This is the front left corner post of a welded cleanroom cabinet. It carries one edge of a load port and a side guard. Measure from its outer side face, its front face and the floor.

- It stands from 30 to 1,908 mm. Rails 40 square are welded to its inner side and its back, tops at 70, 1,440 and 1,908.
- Port bushes, 18 diameter, are welded in 65 from the outer face at heights 200, 680 and 1,380. The top one is pulled forward by up to 250 N.
- The guard frame, 11 kg and reaching 530 forward, takes M8 screws in the outer face, 15 back, at 890, 1,180, 1,400 and 1,690.
- Cover panels take M5 screws: outer face, 20 back, at 95, 700 and 1,835; front face, 70 in, at 1,465 and 1,766.

We need 40 a year.

The bushes decide the section. Their centres lie 65 from the outer face, so an 18 mm hole ends at 74. An 80 x 40 tube with 5 mm corners is flat up to 75 and just takes it; a 70 wide tube would not. The 40 depth matches the rails.

I use 304, which welds to the rails and needs no paint that could flake in a cleanroom. The wall is 4 mm. The post is sawn to 1,878 and drilled in a jig before welding.

The bush holes go through front and back walls, so each bush is held at two places 40 apart and can't tip in one thin wall. The cover and guard screws can't have nuts inside a closed tube. Their holes are therefore sized for blind rivet nuts, 7 mm for M5 and 11 mm for M8, and pierce only the outer or front wall.

CAD program (CadQuery, mm):

```python
"""Front post left: the right post, mirrored.

x and y run from the tube's middle, z from the floor. The outer side face is at x = -40, the front face at y = -20.
"""

import cadquery as cq


def grid(us, vs):
    return [(u, v) for u in us for v in vs]


def both(u, about=0):
    return (about - u, about + u)


RIVET_NUTS = {5: (7, 15, 8), 6: (9, 17, 9), 8: (11, 19, 9)}  # long grip, for walls of 3 to 5; thread: hole, length, depth at which the thread begins
NUT_HOLE = {m: size[0] for m, size in RIVET_NUTS.items()}
HALF_W, SILL_Z, TOP_Z = 535, 30, 1908
TUBE, THICK_TUBE_R = 40, 5
FRONT_POST_W = 80
PORT_POST_WALL = 4
BUSH_D = 18
PANEL_SCREW_Z = (95, 700, 1270, 1835)
UPPER_SCREWS = grid(both(465), (1465, 1766))
GUARD_POST = (60, 30)
GUARD_Z = (820, 1760)
GUARD_MID = sum(GUARD_Z) / 2
GUARD_BOLT_Z = (*both(400, GUARD_MID), *both(110, GUARD_MID))
PORT_PITCH = 505
PORT_X = both(PORT_PITCH / 2)
PORT_BOLT_X, PORT_BOLT_Z = 217.5, (200, 680, 1380)


def box_tube(span, size, wall, r):
    length = span[1] - span[0]
    base = cq.Workplane("XY", origin=(0, 0, span[0]))
    outer = base.rect(*size).extrude(length).edges("|Z").fillet(r)
    inner = base.rect(size[0] - 2 * wall, size[1] - 2 * wall).extrude(length).edges("|Z").fillet(r - wall)
    return outer.cut(inner)


HALF_TUBE = TUBE / 2
FRONT_POST_X = HALF_W - FRONT_POST_W / 2
FRONT_EDGE_Z = [z for z in PANEL_SCREW_Z if not GUARD_Z[0] < z < GUARD_Z[1]]


def make_front_post_right():
    wall_cut = PORT_POST_WALL + 1
    back = cq.Workplane("XZ", origin=(0, HALF_TUBE, 0))
    front_wall = cq.Workplane("XZ", origin=(0, wall_cut - HALF_TUBE, 0))
    side_wall = cq.Workplane("YZ", origin=(FRONT_POST_W / 2 - wall_cut, 0, 0))

    bush_holes = (
        back.pushPoints(grid((PORT_X[1] + PORT_BOLT_X - FRONT_POST_X,), PORT_BOLT_Z))
        .circle(BUSH_D / 2)
        .extrude(TUBE)
    )
    upper_holes = (
        front_wall.pushPoints([(x - FRONT_POST_X, z) for x, z in UPPER_SCREWS if x > 0])
        .circle(NUT_HOLE[5] / 2)
        .extrude(wall_cut)
    )
    edge_holes = (
        side_wall.pushPoints(grid((0,), FRONT_EDGE_Z))
        .circle(NUT_HOLE[5] / 2)
        .extrude(wall_cut)
    )
    guard_holes = (
        side_wall.pushPoints(grid((GUARD_POST[1] / 2 - HALF_TUBE,), GUARD_BOLT_Z))
        .circle(NUT_HOLE[8] / 2)
        .extrude(wall_cut)
    )
    return (
        box_tube((SILL_Z, TOP_Z), (FRONT_POST_W, TUBE), PORT_POST_WALL, THICK_TUBE_R)
        .cut(bush_holes)
        .cut(upper_holes)
        .cut(edge_holes)
        .cut(guard_holes)
    )


result = make_front_post_right().mirror("YZ")
```
